- Locks a drone's folding arm by screwing over both halves of its hinge, by hand, perhaps in gloves. It must stay on the arm when open.
- Distances are in mm outward from the stop face, a collar 46 across on the fixed half.
- Together the halves form a male thread: 43 over the crests, 40 at the root, pitch 5.5, flanks at 30°, crests 1.4 wide, from 3 to 36. They continue plain, 40 across, to 47.
- Beyond lies the arm's tube, 35 across. A hose clip at 145 limits the travel back; the sleeve must free everything up to 47.
- Load: 130 N upward at 387, all of which the sleeve may have to carry in bending.
- Mud, spray mist, 0 to 40 °C. Make 4,000 a year.

Bending is 130 x 0.387 = 50 N m at the stop face, and the sleeve must run on a gritty thread without seizing. PA6-GF30 is stiff enough, light and does not corrode. The blank is moulded with a plain bore, then bored and threaded on a lathe, which spares the mould an unscrewing core.

The sleeve is 58 mm long, so it reaches past the hinge halves and guides itself on the tube with a 35.3 mm bore over its last 9 mm. Slid back by its own length and a little more, it still ends short of the hose clip.

The thread has 0.2 mm of play on the radius for dirt, and a chamfer leads it on. A relief groove gives the threading tool its run-out. Between its ribs the outside is 48.5 mm at its widest, and it tapers to 44.5 mm at the nose. The thinnest wall, 1.7 mm, is at the relief's outer end: 44.7 N m / 2,610 mm3 = 17 MPa.

On a smooth outside a wet or muddy glove would slip before the sleeve is tight or a gritty thread comes loose. Twelve ribs therefore run along it, 1 mm high, from 4 to its widest point at 38, where the mould parts. They are 3 mm wide there and narrow to 2.1 mm toward the stop face, so that a mould that opens along the axis can form them. Over the ribs the sleeve is 50.5 mm across. If the neighbouring arm is folded while this one is still locked, its motor stops 27 mm from this arm's axis, 1.8 mm clear of the ribs.

The part in FreeCAD (millimetres):

```python
"""Lock sleeve. x runs outward along the arm; the stop face lies at x = 8."""

import math
import FreeCAD as App
import Part
from FreeCAD import Vector

TUBE_D = 35
SPLIT = 8
TONGUE_END = 55
THREAD_D, THREAD_ROOT, PITCH, THREAD_TURNS, THREAD_START, THREAD_CREST, THREAD_PLAY = 43, 40, 5.5, 6, 11, 1.4, 0.2
SLEEVE_D = 48.5
SLEEVE_NOSE_D = 44.5
SLEEVE_CROWN = 46
SLEEVE_NOSE = 59
SLEEVE_END = 66
SLEEVE_RELIEF = (42, 51)
SLEEVE_RIBS, SLEEVE_RIB_START, SLEEVE_RIB_W, SLEEVE_RIB_H = 12, 12, 3, 1  # grip for a wet or muddy glove
ORIGIN, X_AXIS, Y_AXIS = Vector(0, 0, 0), Vector(1, 0, 0), Vector(0, 1, 0)


def tan(angle):
    return math.tan(math.radians(angle))


def turned(points):
    """A solid of revolution about x from (radius, place along the axis)."""
    corners = [Vector(x, 0, r) for r, x in points]
    profile = Part.Face(Part.makePolygon(corners + corners[:1]))
    return profile.revolve(ORIGIN, X_AXIS, 360)


def thread_turn(play):
    """One turn of the hinge's trapezoidal ridge about x; with play, the sleeve's groove."""
    root, crest = THREAD_ROOT / 2 - 0.4, THREAD_D / 2 + play
    tip = THREAD_CREST / 2 + play * tan(30)
    foot = tip + (crest - root) * tan(30)
    path = Part.Wire(Part.makeHelix(PITCH, PITCH, root))
    profile = Part.makePolygon([Vector(root, 0, -foot), Vector(crest, 0, -tip), Vector(crest, 0, tip),
                                Vector(root, 0, foot), Vector(root, 0, -foot)])
    turn = path.makePipeShell([profile], True, True)
    return turn.rotated(ORIGIN, Y_AXIS, 90)


SLEEVE_OUTSIDE = [(SLEEVE_D / 2 - 1, SPLIT), (SLEEVE_D / 2 - 0.5, SPLIT + 0.6), (SLEEVE_D / 2, SLEEVE_CROWN), (SLEEVE_NOSE_D / 2, SLEEVE_NOSE),
                  (SLEEVE_NOSE_D / 2 - 0.2, SLEEVE_END - 1), (SLEEVE_NOSE_D / 2 - 1.2, SLEEVE_END)]
SLEEVE_MINOR, SLEEVE_MAJOR, SLEEVE_GUIDE = THREAD_ROOT / 2 + THREAD_PLAY, THREAD_D / 2 + THREAD_PLAY + 0.1, TUBE_D / 2 + 0.15
SLEEVE_INSIDE = [(SLEEVE_GUIDE, SLEEVE_END), (SLEEVE_GUIDE, TONGUE_END + 2), (SLEEVE_MINOR, TONGUE_END + 2), (SLEEVE_MINOR, SLEEVE_RELIEF[1]), (SLEEVE_MAJOR, SLEEVE_RELIEF[1]),
                 (SLEEVE_MAJOR, SLEEVE_RELIEF[0]), (SLEEVE_MINOR, SLEEVE_RELIEF[0]), (SLEEVE_MINOR, SPLIT + 1.4), (SLEEVE_MINOR + 1.4, SPLIT)]


def sleeve_ribs():
    """The ribs for the hand, drafted from the widest point, where the mould parts, toward the stop face."""
    top = SLEEVE_D / 2 + SLEEVE_RIB_H
    bottom = top - 3 * SLEEVE_RIB_H  # rooted in the wall, short of the thread

    def section(x, inset):
        y, low, high = SLEEVE_RIB_W / 2 - inset, bottom + inset, top - inset
        return Part.makePolygon([Vector(x, -y, low), Vector(x, y, low), Vector(x, y, high),
                                 Vector(x, -y, high), Vector(x, -y, low)])

    draft = (SLEEVE_CROWN - SLEEVE_RIB_START) * tan(0.75)
    rib = Part.makeLoft([section(SLEEVE_CROWN, 0), section(SLEEVE_RIB_START, draft)], True, True)
    return [rib.rotated(ORIGIN, X_AXIS, (k + 0.5) * 360 / SLEEVE_RIBS) for k in range(SLEEVE_RIBS)]


sleeve = turned(SLEEVE_OUTSIDE + SLEEVE_INSIDE)
sleeve = sleeve.multiFuse(sleeve_ribs()).removeSplitter()
groove = thread_turn(THREAD_PLAY)
for k in range(-1, THREAD_TURNS):  # the thread is turned after moulding
    sleeve = sleeve.cut(groove.translated(Vector(THREAD_START + k * PITCH, 0, 0)))

result = sleeve
Part.show(result)
```
